A walking toy has a one-way roller in each of its four paws. It must turn when the leg swings forward and lock when the leg pushes back.

It sits on a 2 mm steel pin, 12 mm long, that turns in slots and can shift 1.2 mm forward. With the pin at the rear, a fixed edge 0.6 mm high lies 6.2 mm ahead of the pin's axis, level with it. The edge reaches 1.8 mm in from the roller's outer end. The cheeks leave 7 mm of width. A rubber tyre, 14 mm outside, 4 mm wide, with an 8.7 mm bore, goes at the inner end.

A paw carries about 2 N in use and 28 N when a child leans on the toy. The lock holds up to 5 N. A stride is 24 mm, and little of it may be lost. Dust and hair get in. 400,000 a year.

The pin's shift can do the locking, so the roller needs no pawl or spring that hair could jam. One acetal moulding combines a drum for the tyre and a toothed wheel.

The teeth reach 11.6 mm across. With the pin at the rear they pass the fixed edge by 0.4 mm. Shifted 1.2 mm forward, they overlap it by 0.8 mm, and they are 1 mm deep. Twelve teeth mean that the tyre rolls back by at most π × 14 / 12 = 3.7 mm before it locks. The pin's shift costs another 1.2 mm, so a push can lose up to 4.9 mm, a fifth of the stride. The toothed part is 2.4 mm wide and covers the edge.

The drum is 9 mm across, so the 8.7 mm tyre is stretched on and grips without glue. A 0.4 mm chamfer helps it over. In all the roller is 6.4 mm wide and has 0.6 mm of side play. Its 1.94 mm bore is pressed on the pin, so steel turns in the slots.

The part in build123d (millimetres):

```python
"""Roller."""

import math
from build123d import *

ROLLER_DRUM = 9
ROLLER_W = 6.4
TYRE_W = 4
ROLLER_TEETH = 12
ROLLER_TIP = 11.6
PIN_D = 2
PRESS = 0.06


def polar(origin, radius, angle):
    return origin[0] + radius * math.cos(math.radians(angle)), origin[1] + radius * math.sin(math.radians(angle))


# A drum for the tyre and a toothed wheel that the leg's catch stops
with BuildPart() as roller:
    with BuildSketch():
        Polygon(*(polar((0, 0), r, (k + share) * 360 / ROLLER_TEETH) for k in range(ROLLER_TEETH)
                  for share, r in ((0.2, ROLLER_TIP / 2 - 1), (0.4, ROLLER_TIP / 2), (0.6, ROLLER_TIP / 2),
                                   (0.8, ROLLER_TIP / 2 - 1))), align=None)
    extrude(amount=ROLLER_W - TYRE_W)
    Cylinder(ROLLER_DRUM / 2, ROLLER_W, align=(Align.CENTER, Align.CENTER, Align.MIN))
    chamfer(roller.edges().group_by(Axis.Z)[-1], 0.4)
    Hole(PIN_D / 2 - PRESS / 2)

result = roller.part
```
